Each arm of a folding drone swings on a vertical pivot. The arm's aluminium knuckle sits in an aluminium fork and needs a bearing that keeps the two apart.

Interfaces, on the pivot's axis:
- The knuckle is 14 mm thick, with a plain 10 mm bore open at both faces.
- The fork's gap is 16.2 mm, centred on the knuckle.
- The pivot is a stainless shoulder screw of 7.96 mm.
- Two equal bushes are fitted, one from each face.

Duty:
- Once the arm is locked for flight, the pivot is pulled sideways with 1.6 kN and doesn't turn.
- Folding turns it by up to 161°, by hand, a few times a day.
- Dust and spray residue get in, and nobody will grease it.

Twelve a drone make 2,400 a year.

The bush turns seldom but stands under load, without grease and in the wet. Phosphor bronze suits that and runs well on a stainless screw. In the wet, though, it makes the aluminium round it corrode, so each bush is pressed in with sealant on its shank and under its flange. It is turned complete from bar.

The shank is 10.03 mm in diameter for a press fit in the 10 mm bore, with a short chamfer to start it straight. It is 6.7 mm long, so two bushes leave 0.6 mm between their ends and each flange seats on its own face.

The flange is 12 mm across and 1 mm thick. Two of them make the knuckle 16 mm thick, which leaves 0.1 mm to the fork on each side. Aluminium never slides on aluminium.

The bore is 8 mm, 0.04 mm over the screw. The press fit closes it by up to about 0.02 mm, half of that play, so both bores are reamed through to 8 mm once the bushes are in. Spread over both shanks, the locked load is 1,600 / (2 × 6.7 × 8) = 15 MPa, which is light for this bronze.

The model, in CadQuery:

```python
"""Hinge bush."""

import cadquery as cq

KNUCKLE_HALF = 7
BUSH_FLANGE = 1
BUSH_D = 10
BUSH_FLANGE_D = 12
PIVOT_BORE = 8


def turned(outline):
    """Revolves an outline of (radius, height) points about the plane's upright axis."""
    return cq.Workplane("XZ").polyline(outline).close().revolve(360, (0, 0), (0, 1))


BUSH_PRESS = 0.03
BUSH_OUTLINE = [
    (BUSH_FLANGE_D / 2, BUSH_FLANGE),
    (BUSH_FLANGE_D / 2, 0),
    (BUSH_D / 2 + BUSH_PRESS / 2, 0),
    (BUSH_D / 2 + BUSH_PRESS / 2, 0.8 - KNUCKLE_HALF),
    (BUSH_D / 2 - 0.3, 0.3 - KNUCKLE_HALF),
]

result = turned([(PIVOT_BORE / 2, BUSH_FLANGE), *BUSH_OUTLINE, (PIVOT_BORE / 2, BUSH_OUTLINE[-1][1])])
```
